A mower's cutting head swings on two lift arms, and its belt tensioner on a third arm. Each arm is a flat plate that needs a hub for its bearings. One hub should serve all three.

- Each hub takes two flanged plastic bushes, one from each end: 23 mm outside, 15 mm long behind a flange 30 mm across and 1.5 mm thick. They run on a 20 mm pin.
- The lift arms are 5 mm plate, with the hub in the middle. The tensioner arm is 6 mm plate, flush with one end of the hub.
- On the lift arms, hub and flanges turn between two lugs 38 mm apart, with about 1 mm of end play in all.
- Load: up to 8.5 kN across the pin, slow swinging.
- Mud and water.
- 600 a year.

The fork sets the length: 38 mm less two 1.5 mm flanges and 1 mm of play leaves 34 mm. The two bushes fill 30 mm of that and meet no step, so the bore is a plain 23 mm right through.

I turn it from S355 bar, which welds readily to the arm plates. The outside is 40 mm. That gives an 8.5 mm wall, and the end faces fully support the 30 mm flanges.

At 8.5 kN the bushes see 8,500 / (20 × 33) = 13 MPa, which plastic can carry at this slow swing. Small chamfers at both outer edges help the hub into its plate. With no shoulder on the outside, it can be welded at mid-length in one arm and at its end in another.

CAD program (OpenSCAD, mm):

```openscad
// Lift boss.

$fn = 96;

LEAD_IN = 0.5;
BOSS_D = 40;
BOSS_L = 34;
BUSH_D = 23;

// a bored shaft, centred on the origin, with a lead-in at both ends
module boss(d, length, bore) {
    r = d / 2;
    z = length / 2;
    rotate_extrude()
        polygon([
            [bore / 2, -z],
            [r - LEAD_IN, -z],
            [r, -z + LEAD_IN],
            [r, z - LEAD_IN],
            [r - LEAD_IN, z],
            [bore / 2, z]
        ]);
}

boss(BOSS_D, BOSS_L, BUSH_D);
```
